In a television, a power board with mains and about 400 V DC on its solder side stands over an earthed steel deck. Something must keep a long lead or a loose strand from reaching the steel.

Datum: picture centre, X right and Y up as seen from behind, in mm.

- The board covers X −192 to −28 and Y −116 to 112. Its underside is 11 mm above the deck.
- It stands on 4.2 mm posts at X −186 and −34 by Y −110 and 106, and at (−128, −110), (−140, −45), (−90, 48) and (−34, 50).
- A steel guard is bent up from the deck below the board's lower edge. The flat deck ends there at Y −117.1. The guard spans X −178 to −138 and rises 12.3 mm above the deck. Its bare face is at Y −118.1, 2.1 mm from the board's edge.
- The part must stay in place before the board is fitted, and must not feed a flame.
- Needed: 100,000 a year.

Over the deck a flat film is enough, since the board already stands 11 mm clear. I choose self-adhesive flame-retardant polycarbonate, 0.5 mm thick. It sticks down before the board goes on and leaves 10.5 mm of air. A steel-rule die cuts outline and holes, and creases the one fold, in one stroke.

The film reaches past the board, so that a strand bent over the board's edge still meets plastic: 2 mm at the left, right and top. At the bottom it reaches only 1 mm, to Y −117, because the guard's bend starts at −117.1 and would lift the edge. That makes the film 168 × 231 mm, with 2 mm corners.

A flat film alone leaves the guard bare. The guard rises 1.3 mm past the board's underside, so a strand that sticks out 2.1 mm over the lower edge there touches steel. A tab of the film therefore folds up along the guard's face toward the board, level with the guard's top. It adds 12.5 mm to the flat film there, and is 42 mm wide: 1 mm past each end of the guard, to allow for placing by hand.

The fold starts at the film's edge and has the 1 mm radius of the guard's bend, so it covers the bend too. The tab stands 0.1 mm off the guard, which leaves room for the adhesive, and clears the board by 1.5 mm. The adhesive's liner is slit at the fold: the tab keeps its piece until the film is down over the posts, and is then pressed to the guard.

Eight 5 mm holes clear the 4.2 mm posts by 0.4 mm all round. That allows for placing by hand and bares little steel.

The model, in CadQuery:

```python
"""Insulator."""

import cadquery as cq

FILM = 0.5
POWER_BOARD = (-192, -116, -28, 112)
GUARD_X, GUARD_H = (-178, -138), 12.3  # the steel guard's ends, and its height above the deck
FOLD_R = 1  # outside the fold, as in the guard's bend
POWER_SCREWS = [(x, y) for x in (-186, -34) for y in (-110, 106)] + [(-128, -110), (-140, -45), (-90, 48), (-34, 50)]

x0, y0, x1, y1 = POWER_BOARD
film = (
    cq.Workplane("XY")
    .moveTo((x0 + x1) / 2, (y0 + y1 + 1) / 2)
    .rect(x1 - x0 + 4, y1 - y0 + 3)
    .extrude(FILM)
    .edges("|Z")
    .fillet(2)
)
screw_holes = cq.Workplane("XY").pushPoints(POWER_SCREWS).circle(5 / 2).extrude(FILM)

# The tab folds up between the guard and the board.
edge = y0 - 1
tab = (
    cq.Workplane("YZ", origin=(GUARD_X[0] - 1, 0, 0))
    .moveTo(edge + 1, 0)
    .lineTo(edge, 0)
    .tangentArcPoint((-FOLD_R, FOLD_R))
    .lineTo(edge - FOLD_R, GUARD_H)
    .lineTo(edge - FOLD_R + FILM, GUARD_H)
    .lineTo(edge - FOLD_R + FILM, FOLD_R)
    .tangentArcPoint((FOLD_R - FILM, FILM - FOLD_R))
    .lineTo(edge + 1, FILM)
    .close()
    .extrude(GUARD_X[1] - GUARD_X[0] + 2)
)

result = film.union(tab).cut(screw_holes)
```
